- Pin on which the tools of a folding bicycle tool swing, and nut for the screw that clamps them.
- Datum: the plane where it bears on the disc spring. The screw's head bears 23.1 mm away; the stack between can stray by 0.57 mm, and the screw must always clamp it.
- Passes through a disc spring (14 mm outside, 7.2 mm bore), eyes of 7.1 mm bore, washers with 7.1 mm holes and a handle with a 7 mm hole. Washers and handle have flats 6.4 mm apart and must not turn on it.
- Screw: M5 x 0.5, reaching 7 mm from its head, the first 0.8 mm without full thread.
- Worst load, estimated: 1.3 kN of pull with 6.1 N m of bending.
- Wet use. Two per tool: 100,000 a year.

The shank is 6.9 mm across with two flats 6.3 mm apart, 0.1 mm under the handle's hole both ways. It is 22.5 mm long, so it ends 0.6 mm short of the screw's head. That is just more than the stack can stray, so the screw always clamps the stack and never the pin's end.

The screw reaches 6.4 mm in. The thread is tapped to 8 mm, and the hole drilled to 13.5 mm for the tap's point and chips. A 5.2 mm mouth, 0.9 mm deep, clears the screw's incomplete thread even in the thinnest stack. There the pin ends only 0.03 mm from the screw's head and the incomplete thread reaches 0.77 mm in, so in a mouth 0.7 mm deep the screw could bind just before it is home. The mouth's edge is chamfered by 0.2 mm, to clear the fillet under the screw's head.

Even a plain tube 6.3 mm outside and 5 mm inside would see about 525 MPa under the worst load. 23MnB4 hardened to 36 HRC yields at about 940 MPa.

Head and flats are both cold headed, which suits 100,000 a year; only the hole is cut. The domed head is 10 mm across, well over the spring's 7.2 mm bore, and has a 3 mm hex socket. Nickel plating keeps off rust.

The part in CadQuery (millimetres):

```python
"""Barrel nut."""

import math
import cadquery as cq

SPINE_T = 6
PIVOT_HOLE = 7
PIVOT_FLATS = 6.4
UNDERSIZE = 0.04
KEY_LENGTH = {3: 38, 4: 35.5, 5: 37, 6: 37.5}  # size across flats to ISO 2936: length from pivot to tip
WASHER_T = 0.6
OUTER_WASHER_T = 1.5
HEAD_D, HEAD_RIM, HEAD_H, HEAD_EDGE_R = 10, 1.3, 2.4, 0.3
DRIVE_AF, DRIVE_DEPTH = 3.08, 1.6  # takes a 3 mm key to ISO 2936
BARREL_PLAY, BARREL_CHAMFER = 0.1, 0.2
NOSE_GAP = 0.6  # the barrel ends inside the last washer, this far short of the screw's head, so that the screw clamps
THREAD_D, THREAD_PITCH = 5, 0.5  # M5 x 0.5 to ISO 261, whose thick core bears the bending of a tipped eye
TAP_DEPTH, DRILL_DEPTH = 8, 13.5
TAP_MOUTH, TAP_MOUTH_DEPTH = 5.2, 0.9  # clears the run-out of the screw's thread, even in the thinnest stack
MOUTH_CHAMFER = 0.2  # clears the fillet under the screw's head
SPRING_FREE = 0.8
SPRING_SQUEEZE = 0.4  # screwed flat, then eased a tenth of a turn: it clamps with 120 N and leaves an eye little room to tip
SPRING_FITTED = SPRING_FREE - SPRING_SQUEEZE
TAP_DRILL = THREAD_D - THREAD_PITCH
BARREL_D, BARREL_FLATS = PIVOT_HOLE - BARREL_PLAY, PIVOT_FLATS - BARREL_PLAY
WIRE_AF = {af: af - UNDERSIZE for af in KEY_LENGTH}


def corners(af):
    """A hexagon's size across corners."""
    return af / math.cos(math.radians(30))


STACK = 2 * OUTER_WASHER_T + 3 * WASHER_T + SPINE_T + WIRE_AF[3] + WIRE_AF[4] + WIRE_AF[5]
BARREL_LENGTH = SPRING_FITTED + STACK - NOSE_GAP


def domed_head():
    """Bears on z = 0."""
    rise = HEAD_H - HEAD_RIM
    dome_r = ((HEAD_D / 2) ** 2 + rise**2) / (2 * rise)
    half_angle = math.asin(HEAD_D / 2 / dome_r) / 2
    dome_middle = (dome_r * math.sin(half_angle), HEAD_H - dome_r * (1 - math.cos(half_angle)))
    drive = (
        cq.Workplane("XY", origin=(0, 0, HEAD_H))
        .polygon(6, corners(DRIVE_AF))
        .extrude(-DRIVE_DEPTH)
    )
    return (
        cq.Workplane("XZ")
        .lineTo(HEAD_D / 2, 0)
        .lineTo(HEAD_D / 2, HEAD_RIM)
        .threePointArc(dome_middle, (0, HEAD_H))
        .close()
        .revolve()
        .edges(cq.selectors.RadiusNthSelector(0))
        .fillet(HEAD_EDGE_R)
        .cut(drive)
    )


head = domed_head()
flats = cq.Workplane("XY", origin=(0, 0, -BARREL_LENGTH)).box(
    HEAD_D, BARREL_FLATS, BARREL_LENGTH, centered=(True, True, False)
)
barrel = (
    cq.Workplane("XY")
    .circle(BARREL_D / 2)
    .extrude(-BARREL_LENGTH)
    .faces("<Z")
    .chamfer(BARREL_CHAMFER)
    .intersect(flats)
    .union(head)
    .faces("<Z")
    .workplane(origin=(0, 0, 0))
    .cboreHole(THREAD_D, TAP_MOUTH, TAP_MOUTH_DEPTH, TAP_DEPTH)
    .faces("<Z")
    .workplane(origin=(0, 0, 0))
    .hole(TAP_DRILL, DRILL_DEPTH)
    .faces("<Z")
    .edges(cq.selectors.RadiusNthSelector(0))
    .chamfer(MOUTH_CHAMFER)
)

result = barrel
```
